- Outer cover of a robot's dog-like head, seen from all sides. It protects a pan servo and a video transmitter, and leaves the camera's view open.
- Datum: the pan axis at the neck's top face; x runs backwards, z up.
- Supporting frame: a flat top that rises 9.6 degrees towards the back, 92.4 mm up at x = -9. M3 screws there at y = -7 and 7; a 6.35 mm aerial thread comes up at x = -1, y = 0.
- Snout brackets behind both side walls, each facing outward and 15.3 degrees forward: jaw tab at (-45, 28, 42), camera tab at (-68, 22, 39), mirrored in y, for 2.2 mm tapping screws.
- The camera sits at (-82, 0, 43) and looks forward, 13 degrees down.
- Inner side covers are 68 mm apart outside and reach 63 mm back.
- Nothing may stand more than 114 mm above the datum.
- Gets knocked in handling; dry rooms; 30 a year.

At thirty a year a moulded head would have to carry its own tool, so I fold this one from a single laser-cut blank of 5052. Fifteen flat facets make the crown, snout, ears and tail. Edges that aren't bends stay open: the gaps beside each ear start at the crown's corners and widen to about 11 mm in front and 9 mm behind. The whole is painted.

The shell is about 200 mm long, and its edges are broken by tumbling before the paint. At that length I use 1.5 mm sheet, so that it doesn't bend in the tumbler. It also stands up better to knocks.

The crown lies flat on the frame and takes two M3 screws, with a 6.6 mm hole for the aerial 8 mm behind them. Each snout side is flat against the bracket tabs and has two 2.4 mm holes for the tapping screws. The front is open for the lens, and a 34 x 9 mm slot runs along the snout's roof. The crown tops out at 98 mm.

The model, in build123d:

```python
"""Head shell."""

import math
from itertools import product as grid
from build123d import *

SKIN = 1  # armour
SHELL = 1.5  # this shell's sheet, which must be stiff enough to tumble
SEAM = 0.5  # from each edge to the middle of an open seam
CLEAR = {2: 2.4, 2.5: 2.9, 3: 3.4, 4: 4.5, 5: 5.5, 6: 6.6}
Y = Vector(0, 1, 0)
Z = Vector(0, 0, 1)
DOWN = (Align.CENTER, Align.CENTER, Align.MAX)


def pm(*sizes):
    """Each size with both signs."""
    return [s * v for v in sizes for s in (-1, 1)]


def drilled(mouths, d, depth, normal=Z):
    """Holes that start at the mouths, in a face that looks along normal."""
    with Locations(*[Plane(p, z_dir=normal).location for p in mouths]):
        Cylinder(d / 2, depth, align=DOWN, mode=Mode.SUBTRACT)


def flip(p, axis=1):
    return tuple(-v if k == axis else v for k, v in enumerate(p))


def whole(*half, axis=1):
    """A symmetric facet from the corners of one half, starting at its fold."""
    return [flip(half[0], axis), *half, *(flip(p, axis) for p in half[:0:-1])]


def both(*facets, axis=1):
    return [*facets, *([flip(p, axis) for p in f] for f in facets)]


def normal_of(facet):
    corners = [Vector(p) for p in facet]
    return sum((a.cross(b) for a, b in zip(corners, corners[1:] + corners[:1])), Vector()).normalized()


def lying(facet, x=None, y=None, z=None):
    """The point in a facet's plane that has the two given coordinates."""
    n, given = tuple(normal_of(facet)), (x, y, z)
    k = given.index(None)
    rest = sum(n[i] * (facet[0][i] - v) for i, v in enumerate(given) if i != k)
    return tuple(facet[0][k] + rest / n[k] if i == k else v for i, v in enumerate(given))


def facing(facet, way):
    n = normal_of(facet)
    return n if n.dot(way) > 0 else -n


def pierce(facet, way, points, d, t=SKIN):
    """Holes square to a facet, whose outer face looks toward way."""
    n = facing(facet, way)
    drilled([Vector(p) + n * 0.1 for p in points], d, t + 0.2, n)


def slits(facet, way, middles, along, length, width=SKIN):
    n = facing(facet, way)
    with BuildSketch(*[Plane(p, along, n) for p in middles]) as sketch:
        SlotOverall(length, width)
    extrude(sketch.sketch, 2 * SHELL, both=True, mode=Mode.SUBTRACT)


def folded(out, *facets, t=SKIN, r=SKIN):
    """Adds a folded sheet. A facet lists the corners of its outer face; the first looks toward out, and each
    further one is folded from an earlier one along its own first edge. Other edges that meet are open seams."""
    rings = [[Vector(p) for p in f] for f in facets]
    sides = lambda k: list(zip(rings[k], rings[k][1:] + rings[k][:1]))

    def shared(a, b, c, d):
        e = (b - a).normalized()
        lo, hi = sorted(((c - a).dot(e), (d - a).dot(e)))
        return max((c - a).cross(e).length, (d - a).cross(e).length) < 1e-4 and min(hi, (b - a).length) - max(lo, 0) > 1

    if normal_of(rings[0]).dot(out) < 0:
        rings[0].reverse()
    folds = []
    for k in range(1, len(rings)):
        j, i = next((j, i) for j in range(k) for i, side in enumerate(sides(j)) if shared(*side, *rings[k][:2]))
        e = (sides(j)[i][1] - sides(j)[i][0]).normalized()
        if (rings[k][1] - rings[k][0]).dot(e) > 0:
            rings[k] = [rings[k][1], rings[k][0], *rings[k][:1:-1]]
        folds.append((j, i, k, e))
    normals = [normal_of(ring) for ring in rings]
    turn = lambda j, k, e: math.atan2(normals[j].cross(normals[k]).dot(e), normals[j].dot(normals[k]))

    # each edge steps back: by the bend's set-back, or by half a seam
    back = {}
    for j, i, k, e in folds:
        back[j, i] = back[k, 0] = (r + t * (turn(j, k, e) > 0)) * math.tan(abs(turn(j, k, e)) / 2)
    bent = set(back)
    for j, k in grid(range(len(rings)), repeat=2):
        for i, (a, b) in enumerate(sides(j)):
            if j != k and (j, i) not in bent and any(shared(a, b, *side) for side in sides(k)):
                back[j, i] = SEAM + t * math.tan(max(turn(j, k, (b - a).normalized()), 0) / 2)
    flats = []
    for k, n in enumerate(normals):
        inward = [n.cross((b - a).normalized()) for a, b in sides(k)]
        flats.append([])
        for i, p in enumerate(rings[k]):
            u, v, du, dv = inward[i - 1], inward[i], back.get((k, (i - 1) % len(inward)), 0), back.get((k, i), 0)
            c = u.dot(v)
            flats[k].append(p + (u * (du - c * dv) + v * (dv - c * du)) / (1 - c * c))

    # bends, with a relief where two of them meet
    def reach(k, i, e):
        ends = []
        for corner, other, beside in ((i, i + 1, i - 1), (i + 1, i, i + 1)):
            p, q = flats[k][corner % len(flats[k])], flats[k][other % len(flats[k])]
            ends.append((p + (q - p).normalized() * (1.2 * t * ((k, beside % len(flats[k])) in bent))).dot(e))
        return sorted(ends)

    marks, solids = {}, []
    for j, i, k, e in folds:
        (a, b), (c, d), angle, n = reach(j, i, e), reach(k, 0, e), turn(j, k, e), normals[j]
        for key, p in (((k, 0), flats[k][0]), ((j, i), flats[j][i])):
            ends = [p + e * (s - p.dot(e)) for s in (max(a, c), min(b, d))]
            marks.setdefault(key, []).extend(ends)
        section = Face(Wire.make_polygon([*ends, ends[1] - n * t, ends[0] - n * t]))
        solids.append(Solid.revolve(section, math.degrees(abs(angle)), Axis(ends[0] - n * (r + t if angle > 0 else -r), e * math.copysign(1, angle))))
    for k, flat in enumerate(flats):
        corners = []
        for i, p in enumerate(flat):
            ends = sorted(marks.get((k, i), []), key=lambda q: (q - p).length)
            near = [q for q in ends + marks.get((k, (i - 1) % len(flat)), []) if (q - p).length < 4 * t]
            corners += ends if near else [p, *ends]
        corners = [p for p, q in zip(corners, corners[1:] + corners[:1]) if (p - q).length > 1e-4]
        solids.append(Solid.extrude(Face(Wire.make_polygon(corners)), normals[k] * -t))
    add(solids)


NOSE, BROW, CROWN_END, TAIL = (-106, 8, 50), (-44, 20, 88), (15, 20, 98), (95, 17, 69)
CROWN = whole(BROW, CROWN_END)
LIP, TEMPLE = (-107, 13, 45), (-30, 34, 61)
SNOUT_SIDE = [LIP, TEMPLE, (*TEMPLE[:2], 0)]
JAW_SCREW, CAMERA_SCREW = lying(SNOUT_SIDE, x=-45, z=42), lying(SNOUT_SIDE, x=-68, z=39)
CROWN_SCREWS = [lying(CROWN, x=-9, y=y) for y in pm(7)]
ANTENNA_AT = lying(CROWN, x=-1, y=0)

roof = whole(BROW, NOSE)
cheek = [NOSE, BROW, TEMPLE]
lip = lying(cheek, x=LIP[0], y=LIP[1])
ear = [BROW, CROWN_END, (16, 45, 69)]
ear_front, fin = lying(ear, x=-27, y=45), [CROWN_END, TAIL, (19, 41, 65)]
fin_tip = lying(fin, x=68, z=50)
with BuildPart() as shell:
    folded(Z, CROWN, roof, whole(CROWN_END, TAIL), *both(
        [*cheek, lip],
        [lip, TEMPLE, lying(SNOUT_SIDE, x=-25, z=35), lying(SNOUT_SIDE, x=-100, z=22)],
        [*ear, ear_front],
        [ear_front, ear[2], (21, 45, 29), (-20, 45, 21)],
        [CROWN_END, TAIL, fin_tip, fin[2]],
        [fin[2], fin_tip, lying([fin[2], fin_tip, (23, 37, 47)], x=63, z=43), (23, 37, 47)]), t=SHELL, r=SHELL)
    slits(roof, Z, [lying(roof, x=-85, y=0)], Vector(BROW[0] - NOSE[0], 0, BROW[2] - NOSE[2]), 34, 9)
    pierce(CROWN, Z, CROWN_SCREWS, CLEAR[3], SHELL)
    pierce(CROWN, Z, [ANTENNA_AT], CLEAR[6], SHELL)
    for side in both(SNOUT_SIDE):
        s = math.copysign(1, side[0][1])
        pierce(side, Y * s, [(x, s * y, z) for x, y, z in (JAW_SCREW, CAMERA_SCREW)], CLEAR[2], SHELL)

result = shell.part
```
